To cut a standing boiled egg into six wedges, three taut spans must cross at the centre of a flat steel ring at 60° to each other, pushed through the egg with up to 37 N in all. The datum is the ring's centre on its underside, with angles from the hinge's direction: four pegs at 39 mm radius, at 33.7°, 86.3°, 273.7° and 326.3°, have 4.7 mm shoulders with 0.45 mm of height under their flanges, which are clinched afterwards, and 2 mm rivets at 211.7° and 148.3° hold the ends. The closed spans must stay clear of a floor 1.8 mm below the datum; the tool meets food and 70 °C dishwashing, and 100,000 sets are needed a year.

One length makes all three spans, so only two ends need fixing. It is hard-drawn stainless spring steel 301/302, 0.3 mm thick, which fits under the pegs' flanges. It is laced under 27 N, or 27 / 0.0707 = 382 MPa. In the egg I estimate up to 880 MPa, still to be tested.

Round the pegs the wire's centre line has a radius of 2.5 mm, a bending strain of 0.15 / 2.5 = 6 %. Each end hooks 185° round its rivet and runs on for 1.5 mm, to be clamped under the head.

Three wires can't share one point, so the first span passes 0.32 mm above the middle one and the last 0.32 mm below. As drawn, that leaves 0.02 mm between them; pulled taut, they touch. The lowest reaches 0.62 mm below the ring, 1.18 mm above the floor.

The model, in FreeCAD:

```python
"""Wedge wire."""

import FreeCAD as App
import Part
from FreeCAD import Vector
from math import asin, atan2, copysign, cos, degrees, radians, sin, tan

PITCH = 5
STAR_ANGLE = 30
WIRE_D, CROSS_LIFT = 0.3, 0.32
LACE_R, TURN_R = 39, PITCH / 2                         # the pegs' circle, and the wire's radius round them
RIVET_D = 2
TAIL_R, TAIL_WRAP, TAIL_L = (RIVET_D + WIRE_D) / 2, 185, 1.5   # each end hooks round its rivet, and is trimmed at the head's edge


def polar(r, angle, z=0):
    return Vector(r * cos(radians(angle)), r * sin(radians(angle)), z)


def beside(angle, offset):
    """The place on the rings' circle that lies this far to the left of a span which leaves the centre at this angle."""
    return polar(LACE_R, angle + degrees(asin(offset / LACE_R)))


WEDGE_TURNS = [(beside(180 + STAR_ANGLE, TAIL_R), -TAIL_R), (beside(STAR_ANGLE, TURN_R), TURN_R), (beside(90, -TURN_R), TURN_R),
               (beside(-90, TURN_R), TURN_R), (beside(-STAR_ANGLE, -TURN_R), TURN_R), (beside(180 - STAR_ANGLE, -TAIL_R), -TAIL_R)]


def rounded_run(points, radius):
    """The edges of an open polyline with its corners rounded."""
    edges, at = [], points[0]
    for a, b, c in zip(points, points[1:], points[2:]):
        before, after = (b - a).normalize(), (c - b).normalize()
        half = before.getAngle(after) / 2
        setback = radius * tan(half)
        arc_start, arc_end = b - before * setback, b + after * setback
        middle = b + (after - before).normalize() * (radius / cos(half) - radius)
        edges += [Part.makeLine(at, arc_start), Part.Arc(arc_start, middle, arc_end).toShape()]
        at = arc_end
    return edges + [Part.makeLine(at, points[-1])]


def lacing(turns, lifts):
    """The wire runs along the ring's underside, from turn to turn. Where runs cross, lifts raises (1) or lowers (-1) the one before that turn."""
    headings = [degrees(atan2((b - a).y, (b - a).x) - asin((rb - ra) / (b - a).Length)) for (a, ra), (b, rb) in zip(turns, turns[1:])]
    headings = [headings[0] - copysign(TAIL_WRAP, turns[0][1]), *headings, headings[-1] + copysign(TAIL_WRAP, turns[-1][1])]
    edges, end = [], None
    for i, (centre, r) in enumerate(turns):
        start = centre + polar(r, headings[i] - 90, -WIRE_D / 2)
        if i in lifts:
            crossing = Vector(0, 0, lifts[i] * CROSS_LIFT - WIRE_D / 2)
            edges += rounded_run([end, end * 0.9 + start * 0.1, crossing, end * 0.1 + start * 0.9, start], LACE_R)
        else:
            edges.append(Part.makeLine(end if i else start - polar(TAIL_L, headings[0]), start))
        turn = (headings[i + 1] - headings[i]) % copysign(360, r)
        middle = centre + polar(r, headings[i] + turn / 2 - 90, -WIRE_D / 2)
        end = centre + polar(r, headings[i] + turn - 90, -WIRE_D / 2)
        edges.append(Part.Arc(start, middle, end).toShape())
    edges.append(Part.makeLine(end, end + polar(TAIL_L, headings[-1])))
    return Part.Wire(edges)


def wedge_path():
    return lacing(WEDGE_TURNS, {1: 1, 5: -1})


path = wedge_path()
first = path.Edges[0]
profile = Part.Wire([Part.makeCircle(WIRE_D / 2, first.valueAt(0), first.tangentAt(0))])

result = path.makePipeShell([profile], True, False)
Part.show(result)
```
